The operator of a petrol pulse-jet fogger sets its mixture by hand with one adjuster that throttles the fuel jet. Measured up from the carburettor throat's axis, the jet's 1.2 mm bore opens at −0.5 mm, the throat is 12 mm across, and an M6 thread runs through the aluminium body from 6 to 21 mm, where a lock nut 3 mm thick bears on a flat. The setting must hold against vibration and be fine enough to find by ear; it lives in petrol vapour outdoors, and 50 are needed a year.

A screw with a slim cone at its tip gives the fine setting. The cone grows from 0.8 to 3 mm over 6 mm, so one turn of the M6 thread, 1 mm, changes its diameter by 0.37 mm. With the tip 1 mm below the axis it is 0.98 mm thick at the jet's mouth, and about 0.6 of a turn closes the 1.2 mm bore.

Only the cone and a 3 mm stem cross the throat. The thread starts at 8 mm, outside the air's path, and runs 20 mm, enough for the body, the lock nut and adjustment. An undercut ends it below a 14 mm knob, which is 7 mm tall for finger and thumb.

Free-cutting brass turns cleanly to a sharp cone, stands petrol and runs well in an aluminium thread. The whole needle, 38 mm long, is turned and threaded from bar.

The model, in FreeCAD:

```python
"""Fuel needle."""

import FreeCAD as App
import Part
from FreeCAD import Vector

LEAD = 0.5  # lead-in chamfer


def half(*corners):
    """Half a section through the z axis. A corner is (diameter, z), or (diameter, z, chamfer)."""
    points = [Vector(c[0] / 2, 0, c[1]) for c in corners]
    outline = []
    for i, c in enumerate(corners):
        p = points[i]
        if len(c) == 3:
            for neighbour in (points[i - 1], points[(i + 1) % len(points)]):
                outline.append(p + (neighbour - p).normalize() * c[2])
        else:
            outline.append(p)
    return Part.Face(Part.makePolygon(outline + outline[:1]))


section = half((0, -1), (0.8, -1), (3, 5), (3, 8), (6, 8, 0.7), (6, 28), (4.6, 28), (4.6, 30), (14, 30, LEAD), (14, 37, 1), (0, 37))
needle = section.revolve(Vector(0, 0, 0), Vector(0, 0, 1), 360)

result = needle
Part.show(result)
```
